- The front sheet of ten nitrogen-filled bays. Magnetic door seals must cling to it and seal on it; 60 a year.
- Datum: cabinet centreline and top of the sill rail, in mm.
- Door seals are centred at x 0, ±420, ±840 and heights 323.3 and 983.3.
- Each seal is 370 × 582 outside and 14 wide, with 26 corner radii. It pulls 35 N/m, or 63 N a door. Its hinge side shifts about 2 sideways on closing.
- Shelves 324 wide pass through each doorway.
- Six partitions stand behind at x ±210, ±630, ±1,050, with tabs 20 × 1.21 at heights 70.3, 470.3, 870.3 and 1,270.3.
- Five decks at height 660.6 have the same tabs, 150 either side of each door's centre.
- Room: 2,107.4 between side skins, 1,340.7 between lower and upper cross tubes. The upper ones are laid on once the tank is in the frame.
- Wiped with dilute alcohol.

A magnet strip hardly pulls on 304, so this sheet is ferritic stainless 430, 1.52 mm thick. It stays flat and is only laser cut. Making it in one piece puts all ten seal lands in one plane, with no joint crossing a seal.

- **Doorways.** Each is 334 × 546 mm. The edge lies 4 mm inside the seal's inner edge, so 2 mm of land remains when the hinge side shifts. A 324 mm shelf passes with 5 mm each side. The 10 mm corners stay inside the seal's 12 mm inner radius.
- **Slots.** 24 for partitions and 10 for decks locate the tank before welding. At 20.5 × 1.46 mm they give each tab 0.5 mm of play in length and 0.25 mm in thickness.
- **Width.** At 2,106 mm, 2.3 mm of metal closes the outermost slots, and 0.7 mm is left to each side skin.
- **Height.** At 1,340.7 mm the sheet is as high as the tank and covers the full 1.21 mm edges of the floor and ceiling plates behind it. It needs no clearance, as the tank stands on the lower cross tubes and the upper ones are laid on it before they are welded.

CAD program (CadQuery, mm):

```python
"""Jamb. Ferritic sheet behind the posts, to which the door seals cling.

The origin is the middle of the sheet's front face, 670.3 above the top of the sill rail; y points up and z to the front.
The constants MID_Z, TOP_Z, SILL_Z, TANK_Z and ROWS are heights above the floor the cabinet stands on.
"""

import cadquery as cq

T = 1.21
TUBE = 25.4
HALF = TUBE / 2
PITCH = 420
HEIGHT = 1700
COLUMNS = [PITCH * i for i in range(-2, 3)]
POSTS = [PITCH * (i - 2.5) for i in range(6)]
END_X = POSTS[-1]
MID_Z = 320
TOP_Z = HEIGHT - T - HALF
MULLION_L = TOP_Z - MID_Z - TUBE
SILL_Z = MID_Z + HALF
ROWS = [656, 1316]  # window centres
BAYS = [(x, z) for z in ROWS for x in COLUMNS]
JAMB_T = 1.52  # 16 gauge
TANK_W, TANK_Z = 2 * END_X + 6, (MID_Z + TOP_Z) / 2
BAY_FLOOR = SILL_Z + T - ROWS[0]  # top of a bay's floor, from its window's centre
OPENING = (334, 546, 10)  # in the jamb
TAB_SLOT = (20.5, T + 0.25)
WALL_TABS = (-600, -200, 200, 600)
DECK_TABS = (-150, 150)

width, height, radius = OPENING
openings = (
    cq.Workplane("XY")
    .pushPoints([(x, z - TANK_Z) for x, z in BAYS])
    .rect(width, height)
    .extrude(-JAMB_T)
    .edges("|Z")
    .fillet(radius)
)

slot_l, slot_w = TAB_SLOT
deck_z = ROWS[1] + BAY_FLOOR - T / 2 - TANK_Z
jamb = (
    cq.Workplane("XY")
    .rect(TANK_W, MULLION_L)
    .pushPoints([(x, z) for x in POSTS for z in WALL_TABS])
    .rect(slot_w, slot_l)
    .pushPoints([(x + dx, deck_z) for x in COLUMNS for dx in DECK_TABS])
    .rect(slot_l, slot_w)
    .extrude(-JAMB_T)
    .cut(openings)
)

result = jamb
```
